Underside of a charging dock for a 280 g robot. Datum: the table, z up, origin under the parked robot, its front at -y.

The white shell above ends at z 0.5. It is about 114 x 114 mm there, with a 1.6 mm wall, and its floor's underside is at z 3.4. It has screw bosses for 2 x 8 mm screws at (±43, 14.5), ending at z 3.5, and at (±20, 40.5), ending at 4.5. Between the latter and you lies a 1 mm circuit board. Two 2 mm pegs come down at (±30, -24).

You also locate two steel weights, 27 x 46 x 1.52 mm, centred at (±23.5, 5), with 3.4 mm holes 16 mm fore and aft of centre. Two contact strips, 0.38 mm thick, have 1.8 mm holes at x ±3.9, y 28 and 34. Rubber soles, 50 x 10 x 0.5 mm, go underneath at y -37.5 and 49. Nothing else may touch the table.

There are only 2.9 mm between the shell's foot and the underside of its floor, so the base is a flat ABS moulding, 1.3 mm thick, with everything standing up from it. Its outline is set 2.3 mm in from the shell's outer edge, and more at the front. The wall's inner face leans inward as it rises, so level with the base's top about 0.4 mm of air is left at the sides and rear, and about 0.25 mm at the front corners.

With the weights on it, their tops are at z 3.32, just under the shell's floor. A robot that presses the floor down is then carried by steel and base, not by the thin floor alone.

Weights and contact strips drop over short pegs, all lower than the underside of the shell's floor, so the shell can close on them. Four raised cups take the screws. The heads bear at z 2.3 and stay just inside the underside, so only the soles touch the table. Two of the cups also carry the circuit board, and two small posts support its rear edge.

Sockets for the shell's pegs line up the halves before screwing and prop the front of the floor, where the robot climbs on.

The part in CadQuery (millimetres):

```python
"""Dock base. ."""

import math
import cadquery as cq

DRAFT = 1.0
CLEAR_D = 2.3
HEAD_ROOM = 4.2
BOSS_D, CUP_D = 4.5, 6.6  # a boss that takes the thread, and one that sinks the head
PAD_X = 3.9
DOCK_FOOT, DOCK_WALL = 0.5, 1.6
DOCK_ROW = (57.2, 63, (-13, (55.5, -26), (47, -37), (37, -43.5), (25, -48), (12, -50.5), -51))
BASE_T = 1.3
BASE_TOP, DOCK_SEAT, DOCK_BOARD_Z = DOCK_FOOT + BASE_T, 2.3, 3.5
DOCK_SCREWS, BOARD_SCREWS = [(-43, 14.5), (43, 14.5)], [(-20, 40.5), (20, 40.5)]
DOCK_PEGS, DOCK_PEG_D, SOCKET_TOP = [(-30, -24), (30, -24)], 2, 3.1
WEIGHT_AT = (23.5, 5)
WEIGHT_HOLES = [(0, -16), (0, 16)]
WEIGHT_PEG_D = 3
SPRING_PEGS = (28, 34)
SPRING_PEG_D = 1.6


def tan(degrees):
    return math.tan(math.radians(degrees))


def pins(places, d, root, tip, draft=DRAFT):
    """Round bosses, or the holes that core pins leave: d across at height tip, and wider by the draft at height root."""
    wide = d / 2 + abs(tip - root) * tan(draft)
    if draft:
        pin = cq.Solid.makeCone(*((wide, d / 2) if root < tip else (d / 2, wide)), abs(tip - root))
    else:
        pin = cq.Solid.makeCylinder(d / 2, abs(tip - root))
    return (
        cq.Workplane("XY", origin=(0, 0, min(root, tip)))
        .pushPoints(places)
        .eachpoint(lambda at: pin.moved(at), useLocalCoordinates=True)
    )


def contour_wire(row):
    """The smooth curve of a closed control contour."""
    return cq.Wire.assembleEdges(
        [
            cq.Edge.makeBezier([(a + b) * 0.5, b, (b + c) * 0.5])
            for a, b, c in zip([row[-1], *row], row, [*row[1:], row[0]])
        ]
    )


def dock_contour(row, depth=0.0):
    """One control contour of the dock, so far under the skin."""
    w, back, (side, *cheek, middle) = row
    half = [(0, back), (0.4 * w, back - 1), (0.82 * w, 0.72 * back), (w, 20), (w, side), *cheek, (0, middle)]
    loop = [cq.Vector(x, y, 0) for x, y in [*((-x, y) for x, y in half), *half[-2:0:-1]]]
    out = []
    for a, b, c in zip([loop[-1], *loop], loop, [*loop[1:], loop[0]]):
        m, n = (cq.Vector(0, 0, 1).cross(v).normalized() for v in (b - a, c - b))
        out.append(b + (m + n) * (depth / (1 + m.dot(n))))
    return out


SPRING_PINS = [(x, y) for x in (-PAD_X, PAD_X) for y in SPRING_PEGS]
WEIGHT_PINS = [(side * WEIGHT_AT[0] + x, WEIGHT_AT[1] + y) for side in (-1, 1) for x, y in WEIGHT_HOLES]

outline = contour_wire(
    [cq.Vector(p.x, max(p.y, 0.96 * p.y, -46), DOCK_FOOT) for p in dock_contour(DOCK_ROW, DOCK_WALL + 0.7)]
)  # clear of the ramp's low rim
screws = DOCK_SCREWS + BOARD_SCREWS

base = (
    cq.Workplane("XY", origin=(0, 0, DOCK_FOOT))
    .add(outline)
    .toPending()
    .extrude(BASE_T)
    .union(pins(screws, CUP_D, BASE_TOP, DOCK_BOARD_Z))
    .union(pins([(-15, 54), (15, 54)], 2, BASE_TOP, DOCK_BOARD_Z))  # under the board's rear edge
    .union(pins(SPRING_PINS, SPRING_PEG_D, BASE_TOP, BASE_TOP + 1.2, draft=2))
    .union(pins(WEIGHT_PINS, WEIGHT_PEG_D, BASE_TOP, BASE_TOP + 1.3, draft=2))
    .cut(pins(screws, HEAD_ROOM, DOCK_FOOT, DOCK_SEAT))
    .cut(pins(screws, CLEAR_D, DOCK_SEAT, DOCK_BOARD_Z, draft=0))
    .union(pins(DOCK_PEGS, BOSS_D + 0.5, BASE_TOP, SOCKET_TOP))  # they pilot the shell and prop its ramp
    .cut(pins(DOCK_PEGS, DOCK_PEG_D + 0.2, DOCK_FOOT, SOCKET_TOP, draft=0))
    .cut(pins(DOCK_PEGS, DOCK_PEG_D + 0.15, SOCKET_TOP, SOCKET_TOP - 0.3, draft=45))
)

result = base
```
